Design the brace for a robot pedestal. Four go into each pedestal, so 1,200 a year. The pedestal has a 200 mm square upright between a floor plate and a top plate, 568 mm apart inside. One brace stands on the middle of each side of the upright and ties all three together.

Measure from the upright's face and the floor plate's upper face. The floor plate reaches 180 mm out from that face, the top plate 140 mm. The upright's own weld seams, up to 8 mm, run round its foot and head and must not be disturbed. The arm above tilts the top plate with up to 2,600 N m, in either direction.

This is a flat piece loaded in its own plane, so it is laser-cut from 12 mm S235, which welds readily to the upright and plates. At 1,200 a year nothing justifies a tool.

The foot reaches 162 mm from the upright and the head 105, joined by a straight raking edge. That leaves 18 mm of floor plate and 35 mm of top plate beyond the brace for the end welds. The wide foot spreads the tilt on the floor plate.

Both inner corners are cut off by 12 × 12 mm, so the brace clears the upright's 8 mm seams.

If two opposite braces took all the tilt, their heads, about 317 mm apart, would each carry 2,600 / 0.317 = 8.2 kN. Over 93 × 12 mm that is 7 MPa.

CAD program (OpenSCAD, mm):

```openscad
// Rib.

$fn = 96;

PEDESTAL_HEIGHT = 600;
PLATE = 16;
COLUMN_HEIGHT = PEDESTAL_HEIGHT - 2 * PLATE;
RIB_THICK = 12;
RIB = [[0, 12], [12, 0], [162, 0], [105, COLUMN_HEIGHT], [12, COLUMN_HEIGHT], [0, COLUMN_HEIGHT - 12]];
CORNER_RADIUS = 1;


// The outline of a polygon whose corners are rounded.
module cornered(points, r) {
    offset(r = r) offset(delta = -r) polygon(points);
}


linear_extrude(RIB_THICK) cornered(RIB, CORNER_RADIUS);
```
